Where a brake hose enters its port, the nut stands in rain, salt and grit, and the hose would kink at the nut's edge. Give me a cover for that spot.

Zero is the face of the port. Before tightening, the nut stands out 7.1 mm: first an M8 shank, then from 3.1 mm up a hexagon 8 mm across flats. Tightening takes it up to 2.1 mm further in. The hose beyond is 5 mm in diameter and bends away gently. The smaller port boss is 12.1 mm across, and the cover shouldn't overhang it. It is slid up the hose before the nut is fitted and pushed home by hand afterwards, without glue. 200,000 a year.

A stretched rubber sleeve needs no fastening and gives as the hose moves. Chloroprene stands weather and ozone, and moulding suits the shape.

The foot is bored 8.7 mm. The nut's corners measure 9.2 mm, so they stretch it by half a millimetre and hold it, while the M8 shank passes freely. This bore runs to 7.6 mm, past the nut at its highest.

It then narrows to 4.3 mm, which grips the 5 mm hose with 0.7 mm of stretch and keeps water from running down it. Total length is 12 mm, so the neck steadies the hose just beyond the nut.

Outside it tapers from 11.4 mm, within the 12.1 mm boss, to 8 mm at the neck. The bore only ever narrows toward the hose, so the mould's core draws out through the foot.

The part in CadQuery (millimetres):

```python
"""Boot."""

import cadquery as cq

HOSE_D = 5
PORT_DEPTH = 11
PORT_DRILL = 7.2
OLIVE_D = 6.8
OLIVE_L = 5
OLIVE_CONE = 0.7
NUT_SHANK = 10.5
NUT_HEX = 4
BOOT_L = 12
OLIVE_Z = (OLIVE_D - PORT_DRILL) / 2 - OLIVE_CONE
NUT_Z = OLIVE_Z + OLIVE_L - 0.5
NUT_PROUD = NUT_Z + NUT_SHANK + NUT_HEX - PORT_DEPTH
BOOT_ROOM = [(4.35, 0), (4.35, NUT_PROUD + 0.5), (3, NUT_PROUD + 2), (HOSE_D / 2 - 0.35, BOOT_L - 1.5), (HOSE_D / 2 - 0.35, BOOT_L)]
profile = [(5.7, 0), (5.4, NUT_PROUD + 1), (4.7, BOOT_L - 0.8), (4, BOOT_L), *BOOT_ROOM[::-1]]

result = cq.Workplane("XZ").polyline(profile).close().revolve(360, (0, 0), (0, 1))
```
